A hydraulic power pack of 4.8 kg, with a gear pump and motor, stands on an 8 mm steel shelf in a pallet truck, and something soft is wanted between them to quiet the contact. The pack's base measures 88 × 112 mm. Four M5 × 20 screws come up through the shelf into threads 10 mm deep in the base, and should engage at least 8 mm. They are 30 mm each side of the base's centre line, and 43 and 47 mm from its middle lengthwise. Oil may drip here. The need is 200 a year.

The screws set the thickness. Of their 20 mm, the shelf takes 8. A pad under 2 mm would let them bottom in the threads, and one over 4 mm would leave less than 8 mm engaged. I choose 3 mm, which leaves 9.

NBR, because it withstands hydraulic oil. The pad covers the whole base, 88 × 112 mm, with corners of 6 mm radius. The weight is nothing to it: 47 N on nearly 100 cm².

It is cut flat from sheet by laser, so it needs no die at this volume. The four holes are 6 mm, loose round the screws. Their pattern is 2 mm off the middle lengthwise, so the pad has a right way round. The screws still join pack and shelf through the rubber, so it stops rattle and buzz but does not isolate the pump.

The part in CadQuery (millimetres):

```python
"""Pack pad. The middle of the pack's base is at (254, -180), not at the origin; y runs lengthwise."""

import cadquery as cq

SIDES = (-1, 1)


def corners(x, y, centre=(0, 0)):
    return [(centre[0] + i * x, centre[1] + j * y) for i in SIDES for j in SIDES]


SIDE_BAY_X = 254
SHELF_SCREWS = corners(30, 45, (SIDE_BAY_X, -182))
PACK_AT, PACK_PLAN, PAD_T = (SIDE_BAY_X, -180), (88, 112), 3

pad = (
    cq.Workplane("XY")
    .center(*PACK_AT)
    .rect(*PACK_PLAN)
    .extrude(PAD_T)
    .edges("|Z")
    .fillet(6)
)
screw_holes = cq.Workplane("XY").pushPoints(SHELF_SCREWS).circle(3).extrude(PAD_T)

result = pad.cut(screw_holes)
```
